Four of these tie together the two track frames of a tracked carrier and hold up its deck structure, so we need 240 a year. Measure from the machine's centre line and the ground. The track frames' main tubes are 80 wide and 60 high. Their upright inner faces stand 685 mm each side, from 187 to 247 up. Two rails, 50 wide, run lengthwise over the beam, centred 505 each side, with their undersides at 247. Tank feet or a valve shelf rest on it at the same level, held by M8 studs that are welded on top later, 402 each side. On the foremost beam two 50 mm square struts butt against the front face, 210 each side and centred 217 up.

On a crest one beam may pass a whole side's load, 17 kN, from a rail to the track's middle at 725. A track that climbs alone twists it. Keep 150 mm free underneath. It works in mud and stones.

The beam bends between rail and track and also twists, so it should be a closed section. I take S355 hollow section, 80 wide, 60 high and 6 thick, sawn square to 1,370 mm, which is the distance between the two inner faces.

The height of 60 brings it flush with the track tubes above and below. Rails and tank feet then sit level at 247 without packing, and 187 mm stays free underneath.

The worst moment is 17 kN × 220 mm = 3.7 kN m. With its rounded corners the section has 25.4 cm³, which gives 147 MPa against a yield of 355. That leaves room for twist and for the welds.

It has no holes. Once both ends are welded to the track tubes the inside is shut, so mud and water stay out. A saw cut is the only operation before welding.

The part in build123d (millimetres):

```python
"""Cross beam. x runs across the machine; the origin is the beam's middle, on the machine's centre line and 217 above the ground."""

from build123d import *

GAUGE = 1450
BEAM_TUBE = (80, 60, 6)
CORNER = 1.5  # outer corner radius, in walls
CUT = Mode.SUBTRACT


def rod(start, end, d, mode=Mode.ADD):
    """A cylinder from point to point, in the part that is being built."""
    way = Vector(end) - Vector(start)
    add(Solid.make_cylinder(d / 2, way.length, Plane(start, z_dir=way)), mode=mode)


def hollow_section(section, length, above=(), below=()):
    """A sawn tube along x, with holes (x, d) in its top and bottom walls."""
    w, h, wall = section
    with BuildPart() as tube:
        with BuildSketch(Plane.YZ):
            RectangleRounded(w, h, CORNER * wall)
            RectangleRounded(w - 2 * wall, h - 2 * wall, (CORNER - 1) * wall, mode=CUT)
        extrude(amount=length / 2, both=True)
        for holes, z in ((above, h), (below, -h)):
            for x, d in holes:
                rod((x, 0, 0), (x, 0, z), d, CUT)
    return tube.part


CROSS_BEAM = (BEAM_TUBE, GAUGE - BEAM_TUBE[0])

result = hollow_section(*CROSS_BEAM)
```
